Background: the frame of a prosthetic foot. It carries the ankle hinge, a bending blade and the sole, inside a shoe, so it should be narrow.

Datum: ankle axis, mid-width; x forward along the sole seat, z square to it.

- Ankle pin 16, through a leg hub 38 wide over its flanges; 5.4 kN.
- Leg tang, two plates 18.4 apart, 36 wide over both and 29.4 at its tip, where it lands: at both ends of travel its flank stands square to the seat, 13 from the axis, flat down to z = −26. It must land on metal, after a rubber pad 4.7 thick and 8 high.
- Blade 36 wide and 9 thick at its shoe, underside at z = −48, running through from the rear.
- It presses up with 8.1 kN through a round shoe, 16 across, at (28.5, −40), notched to a flat that lies on the blade at z = −39.
- Its front fitting, 30 wide over its flanges, rocks on a 10 pin at (100, −57.5); 4 kN down.
- Sole seat at z = −63, four M6: x = 54 and 71, y = ±11.
- Sensor board, 17.4 wide, on top at z = −14.5, between the tang's plates; two M2 at x = ±19.7.
- Sweat and rain; 400 a year.

Everything here hangs between two cheeks, so the part is a trough 48 mm wide, tied across by a web, a bridge and a floor. I mill it from 7075-T6 and anodise it: outline and cross bores from one side, then the pockets from above and below with 4.2 mm corners.

The cheeks are 4.9 mm thick at the ankle, where half of 5.4 kN bears on 14 by 4.9 mm in the narrower bore, or 39 MPa. Round the front pin they thicken inward to 8.9 mm; 2 kN on a net 8 by 8.9 mm is 28 MPa. The bridge takes the shoe in a 16 mm bore.

The stop ledges are 3.5 mm high, at x = ±13. The pad pockets above them let each pad stand 0.7 mm proud, so rubber meets the tang first. At the M6 screws the floor is 9.5 mm thick, which gives them their thread. Both pin bores are 2 mm smaller in one cheek, so that a shouldered pin can be drawn tight.

The part in CadQuery (millimetres):

```python
"""Foot structure. Two cheeks, tied by the web that backs the rear stop pad, the bridge over the blade and the floor under it."""

import math
import cadquery as cq

FRONT_PIN = (100, -57.5)
PITCH = {2: 0.4, 4: 0.7, 5: 0.8, 6: 1, 10: 1.5}
ANKLE_BUSH = (16, 18, 12, 24)
BLADE_BUSH = (10, 12, 12, 18)
BUSH_FLANGE = 1
END_PLAY = 0.1
LEAD = 0.4
PIN_STEP = 2
FORK_OUT = 18
HUB_R = 13
LUG_R, CHEEK_OUT, CHEEK_EDGE = 12, 24, 0.8
CHEEK_IN = FORK_OUT + BUSH_FLANGE + END_PLAY
SOLE_SEAT, SEAT_RUN_OUT, FLOOR_FROM, FLOOR_TO, FLOOR_T = -63, 8, 45, 78, 9.5  # the floor under the blade is the sole's seat
FLOOR_GROOVE, FLOOR_WEB = 9, 3
FLOOR_OVERRUN = 2  # the pocket over the floor runs so far into the nose's, which leaves no feather edge between them
SOLE_SCREWS = [(x, y) for x in (54, 71) for y in (-11, 11)]  # 2.6 diameters or more from the sole plate's edge
NOSE_R, NOSE_LONG, NOSE_HALF, NOSE_SHELF, CHIN_HOLLOW = 9, 2, 14, -50.5, (85, SOLE_SEAT - 20, -20)
NOSE_IN = NOSE_HALF + BUSH_FLANGE + END_PLAY
CHEEK_WINDOW = [(53, -45, 4.2), (66, -45.5, 4.2), (52.5, -42, 4.2)]  # circles x, z, r
WEB_TOP, WEB_BOTTOM, WEB_OUT, POCKET_R = -14.5, -26, 22.5, 4.2
PAD_T, PAD_H, PAD_SQUEEZE = 4.7, 8, 0.7  # the tang meets the pad 2 degrees before the end of its range, where it lands on the ledge under it
PAD_LEDGE, PAD_FACE = HUB_R, HUB_R - PAD_SQUEEZE
PAD_WALL = PAD_FACE + PAD_T
INSTEP_HOLLOW, BRIDGE_FRONT, BRIDGE_ROOM = (40, -4, -20), 41, 3.5  # the bridge over the blade carries the fulcrum, and ends so far over its axis
SENSOR_THREAD = 6.5
BLADE_ROOTS, CATEGORY = {2: 6.5, 3: 7, 4: 7.5, 5: 8, 6: 8.5, 7: 9}, 7
BLADE_ROOT_T = BLADE_ROOTS[CATEGORY]
BLADE_UNDER = -48
FULCRUM_X = 28.5
SHOE_D = 16
SHOE_FLAT = 1
SHOE_AT = (FULCRUM_X, BLADE_UNDER + BLADE_ROOT_T - SHOE_FLAT)
SENSOR_SCREWS = [(-19.7, 0), (19.7, 0)]


def belt(workplane, circles):
    """The outline that a belt takes round circles (x, y, r), anticlockwise; r < 0 bends it the other way, 0 is a corner."""
    runs = []
    for (ax, ay, ar), (bx, by, br) in zip(circles, [*circles[1:], circles[0]]):
        heading = math.atan2(by - ay, bx - ax) + math.asin((ar - br) / math.hypot(bx - ax, by - ay))
        rx, ry = math.sin(heading), -math.cos(heading)
        runs.append(((ax + rx * ar, ay + ry * ar), (bx + rx * br, by + ry * br)))
    outline = workplane.moveTo(*runs[0][0])
    for (_, b), (c, _) in zip(runs, [*runs[1:], runs[0]]):
        outline = outline.lineTo(*b)
        if math.dist(b, c) > 1e-6:
            outline = outline.tangentArcPoint(c, relative=False)
    return outline.close()


def turned(points):
    """A round body through points (diameter, z)."""
    corners = [(0, points[0][1]), *((d / 2, z) for d, z in points), (0, points[-1][1])]
    return cq.Workplane("XZ").polyline(corners).close().revolve(360, (0, 0, 0), (0, 1, 0))


def bore(d, depth, lead=LEAD):
    """A hole down from z = 0, with its lead-in."""
    return turned([(d + 2 * lead, 0), (d, -lead), (d, -depth)])


def tapped(d, depth):
    """A blind thread down from z = 0, and the drilled hole under it."""
    core, floor = d - PITCH[d], depth + 1.6 * PITCH[d]
    return turned([(d, 0), (d, -depth), (core, -depth), (core, -floor)])


def pin_bore(d, half):
    """The seat of a pin through two cheeks, from z = half down; the far cheek takes its step."""
    return turned([(d + 2 * LEAD, half), (d, half - LEAD), (d, 0), (d - PIN_STEP, 0), (d - PIN_STEP, -half)])


def crosswise(body, x, y, z):
    """The body at a place, with its z axis turned against y."""
    return body.rotate((0, 0, 0), (1, 0, 0), 90).translate((x, y, z))


def cheek_outline():
    return belt(cq.Workplane("XZ"), [
        (0, 0, LUG_R), (3 - WEB_OUT, WEB_TOP, 3), (3 - WEB_OUT, WEB_BOTTOM, 3), (FLOOR_FROM + SEAT_RUN_OUT / 2, SOLE_SEAT + SEAT_RUN_OUT, SEAT_RUN_OUT),
        CHIN_HOLLOW, (*FRONT_PIN, NOSE_R), (FRONT_PIN[0] + NOSE_LONG, FRONT_PIN[1], NOSE_R), INSTEP_HOLLOW])


def pocket(bottom, top, start, end, half=CHEEK_IN):
    """A pocket between the cheeks."""
    r, y = POCKET_R, half - POCKET_R
    plan = [(start + r, -y, r), (end - r, -y, r), (end - r, y, r), (start + r, y, r)]
    return belt(cq.Workplane("XY", origin=(0, 0, bottom)), plan).extrude(top - bottom)


rear, front, low, high = -40, 130, -70, 20  # clear of the piece
foot = cheek_outline().extrude(CHEEK_OUT, both=True).faces("|Y").edges().chamfer(CHEEK_EDGE)
for bottom, top, *plan in [
        (WEB_TOP, high, rear, front), (WEB_TOP - PAD_H, high, -PAD_WALL, PAD_WALL), (low, high, -PAD_LEDGE, PAD_LEDGE),
        (low, WEB_BOTTOM, rear, PAD_WALL), (low, SHOE_AT[1] + BRIDGE_ROOM, rear, FLOOR_FROM), (NOSE_SHELF, high, BRIDGE_FRONT, front),
        (SOLE_SEAT + FLOOR_T, high, BRIDGE_FRONT, FLOOR_TO + FLOOR_OVERRUN), (low, high, FLOOR_TO, front, NOSE_IN),
        (SOLE_SEAT + FLOOR_WEB, high, BRIDGE_FRONT, front, FLOOR_GROOVE / 2)]:
    foot = foot.cut(pocket(bottom, top, *plan))
foot = foot.cut(belt(cq.Workplane("XZ"), CHEEK_WINDOW).extrude(CHEEK_OUT, both=True))
for (x, z), bush in (((0, 0), ANKLE_BUSH), (FRONT_PIN, BLADE_BUSH)):
    foot = foot.cut(crosswise(pin_bore(bush[0], CHEEK_OUT), x, 0, z))
foot = foot.cut(crosswise(bore(SHOE_D, 2 * CHEEK_OUT), SHOE_AT[0], -CHEEK_OUT, SHOE_AT[1]))
foot = foot.cut(cq.Workplane("XY", origin=(0, 0, SOLE_SEAT)).pushPoints(SOLE_SCREWS).circle(3).extrude(FLOOR_T))  # M6
for x, y in SENSOR_SCREWS:
    foot = foot.cut(tapped(2, SENSOR_THREAD).translate((x, y, WEB_TOP)))

result = foot
```
